A drone's nose section comes off by hand, and this part is its rear edge. Measure from the ground under the middle of the seam. The nose skin is 1.2 mm thick; at the seam it is 260 mm wide, from 140 to 435 mm high.

The pod's 12 mm long spigot enters, lying 2.8 mm inside the outer surface. So do three tongues with M5 threads: one on top, 22 mm wide, its upper face 426 high and its thread 28 ahead; two below, 16 wide, lower faces 147 high, threads 22 ahead at ±50. Their screws have heads 14 mm across and 5 high, on 0.5 mm washers, and the top one may stand out of the skin by at most 3 mm.

A 14 mm connector, 14 long, faces back from 13 mm ahead, 37 right, 410 high. Two 14 mm stubs below have 9 × 10 mm pegs with a flat, 44 ahead at ±72, 146 high. The skin has round openings: 17 mm at the stubs, 22 mm over the top thread and 18.4 mm under the lower two. The worst load is 168 N down, 288 mm ahead. We build 60 a year, for use in rain.

The load makes 168 × 0.288 = 48 N m at the seam. The tongues are 279 mm apart in height, so top and bottom see about 170 N. Sintered PA12 carries that, and forms pads and keyed seats in one piece without tooling. It stays bare, because it is bonded into the skin.

The band is 13 mm long and only 1.2 mm thick, which is what remains between skin and spigot with 0.3 mm of sliding room and 0.1 mm of glue. Each screw has a pad. The top one starts 0.8 mm above its tongue, so the nose slides on freely; the screw then springs the tongue up to it. A 22 mm well sinks half of that screw's head. The two lower pads are 18 mm discs, 6 mm thick, that pass through the skin and let the screws clamp onto the tongues.

Arms 8 mm wide reach forward to the stubs' bosses, whose holes have a flat to set their direction. The connector has a keyed seat.

The part in FreeCAD (millimetres):

```python
"""Nose collar. With a boss through the skin for each foot. x runs forward, y left, z up; the origin is on the ground, 380 mm behind the seam."""

import math
import FreeCAD as App
import Part
from FreeCAD import Vector

X = Vector(1, 0, 0)
Z = Vector(0, 0, 1)
SIDES = (1, -1)                             # left, right
BOND, SLIP = 0.2, 0.3                       # on the diameter of a bonded seat, and on every side of the spigot, which slides
CLEAR = {2.5: 2.9, 3: 3.4, 4: 4.5, 5: 5.5}  # clearance holes
CREASE = 304
POD = (130, 140, 435, CREASE, 2.8, 4, 9)
POD_WALL = 1.2
LINING = POD_WALL + BOND / 2                # from the outside to the frames
NOSE_SEAM = 380
NOSE_ROWS = [(NOSE_SEAM, *POD, 402, 0), (402, *POD, 402, 0), (470, 128, 143, 440, CREASE, 2.7, 3.6, 9, 402, 6), (520, 124, 155, 439, CREASE, 2.6, 3.1, 9, 401, 7),
             (560, 119, 182, 434, CREASE, 2.6, 2.8, 9, 399, 5), (585, 114, 218, 429, CREASE, 2.5, 2.8, 8, 397, 2), (600, 111, 246, 425, CREASE, 2.5, 3.2, 8, 395, 0),
             (622, 106, 257, 419, CREASE, 2.5, 3.8, 8, 395, 0), (680, 90, 259, 399, CREASE, 2.4, 3.8, 7, 395, 0), (725, 68, 261, 375, CREASE, 2.3, 3.2, 6, 395, 0),
             (750, 46, 268, 352, CREASE, 2.2, 2.6, 5, 395, 0), (762, 25, 281, 329, CREASE, 2, 2, 5, 395, 0), (766, 8, 296, 312, CREASE, 2, 2, 5, 395, 0)]
RIDGE_TOP = 14                              # the height over which a ridge runs out upward
SPIGOT = 12
SPIGOT_INSET = 2.8
TONGUE_TOP, TONGUE_LOW, TONGUE_Y = (414, 426), (147, 155), 50   # the tongues that the thumb screws enter
TONGUE_PLAY = 0.8
NOSE_LOCKS = (408, 402)
LOCK_GRIP, LOCK_WELL, LOCK_PAD = 6, 22, 18
SEAM_PLUG = (-37, 410)                      # y and z of the connector that each ring seam closes
FOOT_AT = (424, 72, 146)
FOOT_D = 16
FOOT_PEG = (9, 10)
SIGNAL_HALF = (14, 14)
PLUG_FLAT = 1.5


def spline(points, start, finish):
    """A smooth cubic through the points, one unit of parameter apart, with the given derivatives at its ends."""
    last = len(points) - 1
    inner = list(points)
    for _ in range(30):
        for k, p in enumerate(points):
            before = inner[k - 1] if k > 0 else inner[1] - start * 2
            after = inner[k + 1] if k < last else inner[last - 1] + finish * 2
            inner[k] = (p * 6 - before - after) * 0.25
    poles = [points[0], points[0] + start * (1 / 3), *inner[1:-1], points[-1] - finish * (1 / 3), points[-1]]
    curve = Part.BSplineCurve()
    curve.buildFromPolesMultsKnots(poles, [4] + [1] * (last - 1) + [4], [float(k) for k in range(last + 1)], False, 3)
    return curve.toShape()


def section(x, half, z0, z1, mid, n_above, n_below, lean, ridge=None, swell=0):
    """The outline across X at x, widest at height mid. n: 2 an ellipse, 4 nearly square. Sides that lean meet in a crease."""
    def bump(z):
        away = (z - ridge) / (RIDGE_TOP if z > ridge else mid - ridge) if swell else 1
        return swell * math.cos(min(away, 1) * math.pi / 2) ** 2

    edges = []
    for high, power, count in ((z1 - mid, n_above, 48 if ridge else 16), (z0 - mid, n_below, 16)):
        slant = math.tan(math.radians(lean)) * abs(high)
        turns = [k * math.pi / 400 for k in range(401)]
        rise = [math.sin(t) ** (2 / power) if 0 < k < 400 else 0 for k, t in enumerate(turns)]
        fine = [((half - slant * r) * math.copysign(abs(math.cos(t)) ** (2 / power), math.cos(t)), mid + high * r) for t, r in zip(turns, rise)]
        run = [0]
        for a, b in zip(fine, fine[1:]):
            run.append(run[-1] + math.dist(a, b))
        between, i = [], 0
        for k in range(1, count):
            s = run[-1] * k / count
            while run[i + 1] <= s:
                i += 1
            between.append([a + (b - a) * (s - run[i]) / (run[i + 1] - run[i]) for a, b in zip(fine[i], fine[i + 1])])
        points = [Vector(x, y + math.copysign(bump(z), y), z) for y, z in (fine[0], *between, fine[-1])]
        ways = [Vector(0, -slant, way * high).normalize() * (run[-1] / count) for way in (1, -1)]
        edges.append(spline(points, *ways))
    return Part.Wire(edges)


def even(rows, count):
    """Rows at even steps, on curves that pass through the given ones and never overshoot them."""
    steps = [math.hypot(b[0] - a[0], max(abs(v - u) for u, v in zip(a[1:4], b[1:4]))) for a, b in zip(rows, rows[1:])]
    rates = [[(v - u) / h for u, v in zip(a, b)] for a, b, h in zip(rows, rows[1:], steps)]
    slopes = [rates[0], *([2 * p * q / (p + q) if p * q > 0 else 0 for p, q in zip(a, b)] for a, b in zip(rates, rates[1:])), rates[-1]]
    out = [rows[0]]
    for i in range(1, count - 1):
        s, k = i * sum(steps) / (count - 1), 0
        while s > steps[k]:
            s, k = s - steps[k], k + 1
        t, h = s / steps[k], steps[k]
        out.append([(1 + 2 * t) * (1 - t) ** 2 * a + t * (1 - t) ** 2 * h * p + t * t * (3 - 2 * t) * b + t * t * (t - 1) * h * q for a, b, p, q in zip(rows[k], rows[k + 1], slopes[k], slopes[k + 1])])
    return [*out, rows[-1]]


def body(rows, wall, count=20):
    """The room inside a smooth solid along X through the rows, to a blunt end."""
    rows = even(rows, count)
    tip = (rows[-1][0] - wall, *rows[-1][1:])
    near = [(rows[max(k - 1, 0)], rows[min(k + 1, count - 1)]) for k in range(count)]
    inset = [[wall * math.hypot(1, (b[i] - a[i]) / (b[0] - a[0])) for i in (1, 2, 3)] for a, b in near]
    rows = [(r[0], r[1] - w[0], r[2] + w[1], r[3] - w[2], *r[4:]) for r, w in zip(rows, inset)]
    rows = [r for r in rows[:-1] if min(r[1], r[4] - r[2], r[3] - r[4]) > 3] + [tip]
    return Part.makeLoft([section(*r) for r in rows], True, False, False, 8)


def hull(x0, x1, inset=0.0):
    """A length of the pod's parallel middle, smaller all round by inset."""
    half, belly, back, *rest = POD
    return Part.makeLoft([section(x, half - inset, belly + inset, back - inset, *rest) for x in (x0, x1)], True, False, False, 8)


def slab(x, y, z):
    """A block between two values on each axis."""
    return Part.makeBox(*(abs(b - a) for a, b in (x, y, z)), Vector(*(min(v) for v in (x, y, z))))


def about(middle, size):
    return middle - size / 2, middle + size / 2


ALL = (-2500, 2500)


def rod(at, way, d, length):
    return Part.makeCylinder(d / 2, length, Vector(*at), way)


def keyed(d, length, grow=0.0):
    """A connector's body or its seat, from z = 0 along Z: round, with a flat on +X."""
    return rod((0, 0, 0), Z, d + 2 * grow, length).cut(slab((d / 2 - PLUG_FLAT + grow, d), ALL, ALL))


end = NOSE_SEAM + SPIGOT + 1
plug_at = (end, *SEAM_PLUG)
plug_d, plug_length = SIGNAL_HALF
NOSE_PLUG = App.Placement(Vector(*plug_at), App.Rotation(Z, Vector(0, -1, 0), X, "ZXY"))
FOOT_SEATS = [(FOOT_AT[0], s * FOOT_AT[1], FOOT_AT[2]) for s in SIDES]

# The faces of the three inserts at the ring seam
top_seat = (NOSE_LOCKS[0], 0, TONGUE_TOP[1])
belly_seats = [(NOSE_LOCKS[1], s * TONGUE_Y, TONGUE_LOW[0]) for s in SIDES]

# The female half of the ring seam: a band that fits the spigot, a pad for each thumb screw, and the seat of a plug
arms = [slab((NOSE_SEAM + 8, FOOT_AT[0]), about(s * FOOT_AT[1], 8), (100, FOOT_AT[2] + 17)) for s in SIDES]
band = slab((NOSE_SEAM, end), about(0, 300), (100, 480))
parts = [rod(plug_at, X, plug_d + 4, plug_length),
         slab((NOSE_SEAM, end + plug_length), about(SEAM_PLUG[0], 12), (SEAM_PLUG[1], 480)), *arms]
top_pad = (top_seat[0], top_seat[1], top_seat[2] + TONGUE_PLAY)
for (x, y, z), way, d in ((top_pad, 1, LOCK_WELL + 6), *((seat, -1, LOCK_PAD + 4) for seat in belly_seats)):
    parts += [rod((x, y, z), Z * way, d, 20), slab((NOSE_SEAM, x), about(y, d - 4), (z, z + 20 * way))]
ring = band.multiFuse(parts).removeSplitter()
ring = ring.common(body(NOSE_ROWS, LINING, 30))

ring = ring.cut(hull(NOSE_SEAM, end, SPIGOT_INSET - SLIP))
ring = ring.cut(keyed(plug_d, plug_length, BOND / 2).transformed(NOSE_PLUG.toMatrix()))
lead = 2.1
mouth = (plug_d - 3) / 2
ring = ring.cut(Part.makeCone(mouth + lead, mouth, lead, Vector(end + plug_length, *SEAM_PLUG), -X))

ring = ring.multiFuse([rod(seat, -Z, LOCK_PAD, LOCK_GRIP) for seat in belly_seats]).removeSplitter()

# For each thumb screw a clearance hole, and a well above the head of the top one
x, y, z = top_seat
ring = ring.cut(rod((x, y, z + LOCK_GRIP), Z, LOCK_WELL, 20))
ring = ring.cut(rod((x, y, z - 1), Z, CLEAR[5], LOCK_GRIP + 2))
for x, y, z in belly_seats:
    ring = ring.cut(rod((x, y, z - LOCK_GRIP - 1), Z, CLEAR[5], LOCK_GRIP + 2))

ring = ring.multiFuse([rod(seat, Z, FOOT_D, 17) for seat in FOOT_SEATS]).removeSplitter()
for seat in FOOT_SEATS:
    ring = ring.cut(keyed(FOOT_PEG[0], 17, BOND / 2).translated(Vector(*seat)))

result = ring.removeSplitter()
Part.show(result)
```
